- Keeps the two carbon caps of a wing spar apart and carries the shear between them.
- Datum: y from the aircraft's centreline, z from the wing's plane. The web stands at x 1000.
- Inboard end: the wing joint at y 240.3. Outboard end: a thick rib's face at y 701.
- Caps' inner faces: z +37.4 and -15.1 at y 240.3; z +34.4 and -13.8 at y 701; straight between.
- Three ribs cross it: y 240.3 to 246.3, y 385 to 388, and y 526 to 538. Their own slots are open above z 8.
- Load: about 1.0 kN of shear at 3 g.
- Closed, dry interior; -10 to 45 °C.
- All joints are bonded. 200 a year.

The load is shear in a long, flat, tapering strip, so 5 mm plywood cut by laser does the job. Its top and bottom edges run straight, 0.05 mm short of each cap for glue. The height falls from about 52 mm at the joint to 48 mm at the thick rib, where the web ends 0.1 mm short.

Three slots rise from the lower edge to z 8 and take the ribs, each with 0.1 mm a side. The ribs are pushed on from below and set their own spacing. The innermost slot is open at the web's end, because that rib stands flush with the joint.

The slots are the weak places. Above the one at y 526 about 27 mm remains: 1,000 / (5 × 27) = 7.4 MPa on average. That is high for plywood alone, so the ribs must be glued full depth to close the slots. A wing load test should confirm this joint.

The model, in CadQuery:

```python
"""Inner spar web, drawn flat: X is the brief's y, Y is its z, and Z is the thickness."""

import cadquery as cq

SIDES = (-1, 1)  # here the front and rear edges of a cap
BOND = 0.1  # epoxy line between a skin and what lies in it
PLAY = 0.1  # a side, round tubes, tabs and tongues
BOOM_Y = 710
SKIN = 1
WING_LE, WING_TE = (808, 0.0725), (1263, -0.027)  # x at the centre line, and its rise for each mm of span
WING_HIGH = {1: 0.098, -1: 0.042}  # of the chord, above and below the wing's plane
ROOT_Y, JOINT_Y, TIP_Y, SEAM = 240, 820, 1803, 0.3
PANELS = {"inner": (ROOT_Y + SEAM, JOINT_Y), "outer": (JOINT_Y + SEAM, TIP_Y)}
WINGLET_PLUG = 12
SPAR_X, REAR_SPAR_X, SLOT_Z, CAP = 1000, 1095, 8, (16, 1.5)
JOINER_SPLIT = 532
JOINER_END = 1048
BOOM_RIB_T = 18
RIBS = {  # panel, inboard face, thickness
    "root": ("inner", PANELS["inner"][0], 6), "middle": ("inner", 385, 3), "inner": ("inner", JOINER_SPLIT - 6, 12),
    "boom": ("inner", BOOM_Y - BOOM_RIB_T / 2, BOOM_RIB_T), "joint": ("inner", JOINT_Y - 6, 6),
    "outer root": ("outer", PANELS["outer"][0], 6), "sleeve": ("outer", JOINER_END - 14, 9), "stop": ("outer", JOINER_END, 4),
    "servo": ("outer", 1300, 4), "outer": ("outer", 1550, 4)}
WEBS = {  # panel, x, thickness, and its two ends: no web cuts into the boom rib
    "inner": ("inner", SPAR_X, 5, PANELS["inner"][0], RIBS["boom"][1] - BOND), "joint": ("inner", SPAR_X, 5, sum(RIBS["boom"][1:]) + BOND, JOINT_Y),
    "rear": ("inner", REAR_SPAR_X, 3, PANELS["inner"][0], RIBS["boom"][1] - BOND), "outer": ("outer", SPAR_X, 3, PANELS["outer"][0], TIP_Y - WINGLET_PLUG - PLAY)}


def steps(a, b, count):
    return [a + (b - a) * k / (count - 1) for k in range(count)]


def straight(rows, t):
    """The row at t, on straight lines between the rows."""
    a, b = next(((a, b) for a, b in zip(rows, rows[1:]) if t <= b[0]), rows[-2:])
    return [u + (v - u) * (t - a[0]) / (b[0] - a[0]) for u, v in zip(a[1:], b[1:])]


def thickness(s):
    """An aerofoil's height at the share s of its chord; 1 at its thickest."""
    return 10.25 * (0.2969 * s ** 0.5 - 0.126 * s - 0.3516 * s ** 2 + 0.2843 * s ** 3 - 0.1036 * s ** 4) * (1 - 0.3 * s * s)


def edges_at(y):
    return WING_LE[0] + WING_LE[1] * y, WING_TE[0] + WING_TE[1] * y


def wing_share(x, y):
    lead, trail = edges_at(y)
    return (x - lead - SKIN) / (trail - lead - 2 * SKIN)


def wing_z(x, y, side):
    lead, trail = edges_at(y)
    return side * WING_HIGH[side] * (trail - lead) * thickness(wing_share(x, y))


def spar_span(panel):
    y0, y1 = PANELS[panel]
    return y0, y1 - (WINGLET_PLUG + PLAY) * (panel == "outer")


def cap_z(panel, y, face):
    """Where a spar cap lies on its web: on a straight line, a bond under the skin."""
    def under(at):
        return min(face * wing_z(SPAR_X + side * CAP[0] / 2, at, face) for side in SIDES) - BOND - CAP[1]
    y0, y1 = spar_span(panel)
    line = [(y0, under(y0)), (y1, under(y1))]
    sag = max(straight(line, at)[0] - under(at) for at in steps(y0, y1, 9))
    return face * (straight(line, y)[0] - sag)


def crosses(web, rib):
    return WEBS[web][3] <= RIBS[rib][1] and sum(RIBS[rib][1:]) <= WEBS[web][4]


name = "inner"

panel, _, t, y0, y1 = WEBS[name]


def edge(y, face):
    return y, cap_z(panel, y, face) - face * 0.05


web = (
    cq.Workplane("XY")
    .polyline([edge(y0, -1), edge(y1, -1), edge(y1, 1), edge(y0, 1)])
    .close()
    .extrude(t)
)
for _, y, rib_t in [RIBS[rib] for rib in RIBS if crosses(name, rib)]:
    slot = (
        cq.Workplane("XY")
        .box(rib_t + 2 * PLAY, 60, t, centered=(True, False, False))
        .translate((y + rib_t / 2, SLOT_Z - 60, 0))
    )
    web = web.cut(slot)

result = web
```
